A robot's camera mast plugs into a fixed tube and must stand in it without rattling, yet come out for transport with one hex key. Design the part that tightens the joint; one is needed.

- **Fixed tube:** 38 mm outside, 1.8 mm wall. From its top edge a slit 3.1 mm wide runs down 30 mm at the front.
- **Mast tube:** 34 mm outside, with 0.4 mm of play on the diameter.
- **Height and heading:** a cross pin in the slit's lower end sets both.
- **Loads:** the camera's drive can twist the mast with 1.5 N m. A knock of 50 N at the camera, 650 mm above the joint, must not work it loose.
- **Place:** outside the fixed tube, within the slit's length. Rain reaches it.

To grip, the fixed tube has to close by 0.4 mm on its diameter, or 1.3 mm round its circumference. A split ring with one screw does that. Its own gap is 4 mm, so it never closes first.

The ring has a 38 mm bore, a 5 mm wall and a height of 12 mm, well within the slit's 30 mm. Two ears carry an M4 screw 27 mm from the axis: a clearance hole in one, a thread in the other. At 2 N m the screw pulls with about 2 / (0.2 x 0.004) = 2,500 N. With friction of 0.15 at a 17 mm radius, two halves hold at least 2 x 2,500 x 0.15 x 0.017 = 13 N m, less what it takes to bend the tube. The camera's drive needs 1.5 N m.

I mill it from 6061 plate, since ring, ears and slit share one outline and only the screw hole runs across it. It is anodised black.

The part in build123d (millimetres):

```python
"""Mast collar."""

import math
from collections import namedtuple
from functools import cache
from build123d import *

MOUTH = 0.3
PITCH = {2.5: 0.45, 3: 0.5, 4: 0.7, 5: 0.8, 6: 1, 10: 1.5, 12: 1, 16: 1.5}
CLEAR = {2.5: 2.9, 3: 3.4, 4: 4.5, 5: 5.5}
LOWER_D = 38
COLLAR_HIGH = 12
COLLAR_D = 48
COLLAR_SCREW_Y = -27
COLLAR_EAR = 12
COLLAR_SLIT = 4
X = Vector(1, 0, 0)
UP = (Align.CENTER, Align.CENTER, Align.MIN)
Bore = namedtuple("Bore", "kind d at along depth thread")


def drilled(d, at, along, depth):
    return Bore("drill", d, Vector(at), Vector(along), depth, None)


def tapped(d, at, along, depth):
    return Bore("tap", d, Vector(at), Vector(along), depth, None)


def core_of(d):
    return round(d - PITCH[d], 2)


def bore_out(holes):
    for hole in holes:
        with Locations(Plane(hole.at, z_dir=hole.along).location):
            Cylinder(hole.d / 2, hole.thread or hole.depth, align=UP, mode=Mode.SUBTRACT)
            if hole.kind in ("ream", "blind"):
                Cone(hole.d / 2 + MOUTH, hole.d / 2, MOUTH, align=UP, mode=Mode.SUBTRACT)
            if hole.kind == "blind":
                with Locations((0, 0, hole.depth)):
                    Cone(hole.d / 2, 0, hole.d / 2 / math.tan(math.radians(59)), align=UP, mode=Mode.SUBTRACT)
            if hole.kind == "ream":
                with Locations((0, 0, hole.depth - MOUTH)):
                    Cone(hole.d / 2, hole.d / 2 + MOUTH, MOUTH, align=UP, mode=Mode.SUBTRACT)
            if hole.thread:
                r = core_of(hole.d) / 2
                Cylinder(r, hole.depth, align=UP, mode=Mode.SUBTRACT)
                with Locations((0, 0, hole.depth)):
                    Cone(r, 0, r / math.tan(math.radians(59)), align=UP, mode=Mode.SUBTRACT)


def mirrored(half):
    return [*half, *((-x, *rest) for x, *rest in half[::-1])]


def outline(points, mode=Mode.ADD):
    """A closed outline in the open sketch; a third number is that corner's radius."""
    face = Face(Wire.make_polygon([p[:2] for p in points]))
    for x, y, *radius in points:
        if radius and radius[0]:
            face = face.fillet_2d(radius[0], [face.vertices().sort_by_distance((x, y, 0))[0]])
    add(face, mode=mode)


def barrel(d, z0, z1, mode=Mode.ADD):
    with Locations((0, 0, (z0 + z1) / 2)):
        Cylinder(d / 2, abs(z1 - z0), mode=mode)


def block(x, y, z, mode=Mode.ADD):
    with Locations((sum(x) / 2, sum(y) / 2, sum(z) / 2)):
        Box(abs(x[1] - x[0]), abs(y[1] - y[0]), abs(z[1] - z[0]), mode=mode)


@cache
def collar_outline():
    with BuildSketch() as plan:
        Circle(COLLAR_D / 2)
        outline(mirrored([(COLLAR_EAR, COLLAR_SCREW_Y - 6, 2), (COLLAR_EAR, 0)]))
        fillet([v for v in plan.vertices() if abs(abs(v.X) - COLLAR_EAR) < 1e-3 and v.Y > COLLAR_SCREW_Y], 3.2)
    return plan.sketch


def mast_collar_holes():
    ear = COLLAR_EAR - COLLAR_SLIT / 2
    return [drilled(CLEAR[4], (COLLAR_EAR, COLLAR_SCREW_Y, COLLAR_HIGH / 2), -X, ear), tapped(4, (-COLLAR_EAR, COLLAR_SCREW_Y, COLLAR_HIGH / 2), X, ear)]


@cache
def make_mast_collar():
    with BuildPart() as collar:
        extrude(collar_outline(), amount=COLLAR_HIGH)
        barrel(LOWER_D, 0, COLLAR_HIGH, Mode.SUBTRACT)
        block((-COLLAR_SLIT / 2, COLLAR_SLIT / 2), (-COLLAR_D, 0), (0, COLLAR_HIGH), Mode.SUBTRACT)
        bore_out(mast_collar_holes())
    return collar.part


result = make_mast_collar()
```
